- One of a pair that guides a sprung caster up and down under a robot's chassis.
- Datum: top of the caster's carrier plate, at ride height. The plate is 4 mm thick with a 4.5 mm hole on the post's axis.
- A linear ball bush for an 8 mm shaft is fixed to the chassis from 16 to 40 mm up.
- The chassis has an 8.6 mm hole from 13 to 16 mm. A coil spring of 9 mm bore surrounds the post below it.
- Travel: 4.5 mm up, and 1 mm down to a stop on the bush's top.
- Load: knocks at the bush of up to an estimated 640 N, from deck steps.
- Free height: 60 mm above the datum.
- Both ends come apart for repair. 6,000 a year.

The bush runs directly on this post, so it must be hard and ground. Hardened 8 mm shaft is sold that way, and the lathe only cuts it off and works the ends. Grit would score a softer turned bar, which would then wear the bush.

Hardness does not cover the knocks, though. A ball bush of this size is rated for about 400 N at rest, and 640 N is 1.6 times that, so the balls would dent even this post. The ball bush must therefore give way before the post is made, and its designer is asked for a plain polymer one in its place, with the same 8 mm bore, 24 mm length and flange. On 8 x 24 mm, 640 N presses with 3.3 N/mm² on average, and with 13 N/mm² if only the end quarter bears, which such a bush stands. The post suits it, since a plain bush runs well on the same hard, ground 8 mm.

A plain bush rubs, though, and may stick. The wheel's axle is 31 mm below the datum and trails the post by 12 mm. For each newton of lift, a 3 mm step pushes the 32 mm wheel back with 0.72 N, and the bush's ends bear 1.9 and 2.6 N. At a friction of 0.2 they hold back 0.9 N of that newton, at 0.1 half as much. So the polymer must be a low-friction one, and the caster must first be tried on it over the deck's highest step.

The length follows from the travel. The bush ends at 40 mm and the caster may drop 1 mm, so the post is 41 long. A washer on its upper end then meets the bush exactly at the lower stop.

Each end has an M4 thread, 9.5 deep in a 12 mm hole. One takes the screw through the carrier plate, the other holds the stop washer. About 15 mm between the holes stays solid. Chamfers of 0.5 mm let the post enter the bush without shaving its bore.

CAD program (build123d, mm):

```python
"""Guide post."""

from build123d import *

PITCH = {3: 0.5, 4: 0.7, 5: 0.8}
LEAD_IN = 0.5
DECK_Z = 60
DECK_T = 3
DECK_TOP = DECK_Z + DECK_T
CASTER_H = 43
CARRIER_PLATE = (36, 84, 4)
GUIDE_TAP = (9.5, 12)
GUIDE_Z = CASTER_H + CARRIER_PLATE[2]
GUIDE_D = 8
CASTER_DROOP = 1
BUSH_L = 24
GUIDE_L = DECK_TOP + BUSH_L + CASTER_DROOP - GUIDE_Z


def half_section(points):
    """The section of a round piece through (diameter, z), to be revolved about Z."""
    with BuildSketch(Plane.XZ) as section:
        with BuildLine():
            Polyline([(d / 2, z) for d, z in points], close=True)
        make_face()
    return section.sketch


def turned(points):
    with BuildPart() as part:
        revolve(half_section(points), Axis.Z)
    return part.part


def tapped(d, thread, drilled):
    """A blind tapped hole, from z = 0 downward."""
    core = d - PITCH[d]
    return turned([(0, 0), (d, 0), (d, -thread), (core, -thread), (core, -drilled), (0, -drilled - 0.3 * core)])


def guide_profile():
    return [(GUIDE_D - 1, 0), (GUIDE_D, LEAD_IN), (GUIDE_D, GUIDE_L - LEAD_IN), (GUIDE_D - 1, GUIDE_L)]


with BuildPart() as post:
    revolve(half_section([(0, 0), *guide_profile(), (0, GUIDE_L)]), Axis.Z)
    with Locations(Plane.XY.offset(GUIDE_L), Plane.YX):
        add(tapped(4, *GUIDE_TAP), mode=Mode.SUBTRACT)

result = post.part
```
